- One of two blades on a toy quadcopter's rotor that turns clockwise, seen from above.
- It pivots freely on a shouldered screw, 2.6 mm across and 4.9 mm long under a 5.8 mm head. The screw stands on the motor's flat top, 5.5 mm from the shaft axis; the partner blade is opposite.
- A hub 3.6 mm across stands on the shaft axis.
- It folds when it strikes something, and spin opens it again.
- Reach: at most 67 mm from the shaft axis.
- The craft's shell comes up to 6 mm below the motor's top at the blade's tip.
- Thrust: 0.24 N in the hover at 7,200 rpm, 0.45 N at 9,700 rpm.
- 400,000 a year; users break and replace them.

Centrifugal pull, not lift, is this blade's main load. Even at 1.5 g, centred 35 mm out, it would be 54 N at 9,700 rpm (0.0015 × 1,016² × 0.035). On the neck's 7 mm² that is 8 MPa. The blade's droop adds far more: as drawn, about 0.95 g lies beyond the neck and pulls with 33 N, some 2.6 mm below the neck's middle. That is 86 N mm, or about 57 MPa on a section modulus of about 1.5 mm³. Moist nylon with 30% glass bears about 100 MPa. The end play and the blade's flexing ease the bending, but lift adds to it, so a spin test must confirm the neck. Glass-filled nylon is strong and keeps a thin blade stiff; it is injection moulded and gated behind the root.

The root is 6.5 mm across, which clears the hub by 0.45 mm. It is 4.7 mm high, so the tight screw leaves 0.2 mm of end play, and the bore of at least 2.8 mm lets it swing.

From the pivot the blade reaches 59.5 mm, or 65 mm from the shaft. It is widest, 16.4 mm, at about a third of its length. The pitch falls from about 18 degrees there to 5 at the tip, as the speed rises outward. The tip droops less than 3 mm below the motor's top, clear of the shell.

The model, in build123d:

```python
"""Blade CW. The origin is on the pivot's axis, at the motor's top; x runs out along the blade."""

import functools
import math
from build123d import *

DRAFT = 1
RIB_DRAFT = 0.5
PIVOT_SHOULDER_D = 2.6
ROOT_D, ROOT_H = 6.5, 4.7
BLADE = [
    (1.8, 1.8, -1.8, 3.9, 2.9, 1.6),
    (4, 3, -3.4, 4.3, 2.7, 1.6),
    (8, 4.9, -6.2, 4.9, 1.9, 1.4),
    (14, 6.2, -9, 5.3, 0.5, 1.3),
    (21, 5.9, -10.5, 4.8, -0.4, 1.2),
    (30, 4.7, -10.7, 3.3, -1.1, 1.1),
    (40, 3.2, -9.8, 1.4, -1.6, 1.1),
    (50, 1.4, -8, -0.6, -2.1, 1),
    (59.5, 0.1, -5.6, -2, -2.5, 1),
]
BLADE_EDGE, BLADE_TIP_CUT = 0.7, 3.6
UP = (Align.CENTER, Align.CENTER, Align.MIN)


def lean(height, angle=DRAFT):
    return abs(height) * math.tan(math.radians(angle))


def post(d, root, tip, draft=RIB_DRAFT):
    """A round boss or core pin, d across at its tip and thicker towards its root."""
    plane = Plane((0, 0, root), x_dir=(1, 0, 0), z_dir=(0, 0, tip - root))
    if not draft:
        return Solid.make_cylinder(d / 2, abs(tip - root), plane)
    return Solid.make_cone(d / 2 + lean(tip - root, draft), d / 2, abs(tip - root), plane)


def between(rows, at):
    """The row at a place between the given ones, on a smooth curve through them; each row starts with its place."""
    k = max(i for i in range(len(rows) - 1) if i == 0 or rows[i][0] <= at)
    a, b, before, after = rows[k], rows[k + 1], rows[max(k - 1, 0)], rows[min(k + 2, len(rows) - 1)]
    step = b[0] - a[0]
    t = (at - a[0]) / step
    return [(1 + 2 * t) * (1 - t) ** 2 * p + t * t * (3 - 2 * t) * q + step * t * (1 - t) * ((1 - t) * (q - o) / (b[0] - before[0]) - t * (r - p) / (after[0] - a[0]))
            for o, p, q, r in zip(before, a, b, after)]


def blade_stations(hand):
    """Leading edge, crown of the chord and trailing edge, and the thickness, at steps that widen from root to tip."""
    first, last = BLADE[0][0], BLADE[-1][0]
    rows = [between(BLADE, first + (last - first) * (k / 15) ** 1.25) for k in range(16)]
    out = []
    for x, lead, trail, lead_z, trail_z, thick in rows:
        a, b = Vector(x, hand * lead, lead_z), Vector(x, hand * trail, trail_z)
        out.append((a, (a + b) / 2 + Vector(0, 0, 0.04 * (lead - trail)), b, thick))
    return out


def blade_bore():
    return post(PIVOT_SHOULDER_D + 0.2, -1, ROOT_H + 0.5)


@functools.cache
def blade(hand):
    land = Vector(0, 0, BLADE_EDGE / 2)
    sections = []
    for lead, middle, trail, thick in blade_stations(hand):
        half = Vector(0, 0, thick / 2)
        sections.append(Face(Wire([Edge.make_three_point_arc(lead + land, middle + half, trail + land), Edge.make_line(trail + land, trail - land),
                                   Edge.make_three_point_arc(trail - land, middle - half, lead - land), Edge.make_line(lead - land, lead + land)])))
    tip, lead, trail = BLADE[-1][:3]
    with BuildPart() as part:
        loft(sections)
        with BuildSketch():  # the tip is cut on a slant
            Polygon(*[(x, hand * y) for x, y in ((tip + 1, lead - 0.4), (tip - BLADE_TIP_CUT - 1, trail - 2.2), (tip + 1, trail - 2.2))][::hand], align=None)
        extrude(amount=10, both=True, mode=Mode.SUBTRACT)
        Cylinder(ROOT_D / 2, ROOT_H, align=UP)
        add(blade_bore(), mode=Mode.SUBTRACT)
    return part.part


result = blade(-1)
```
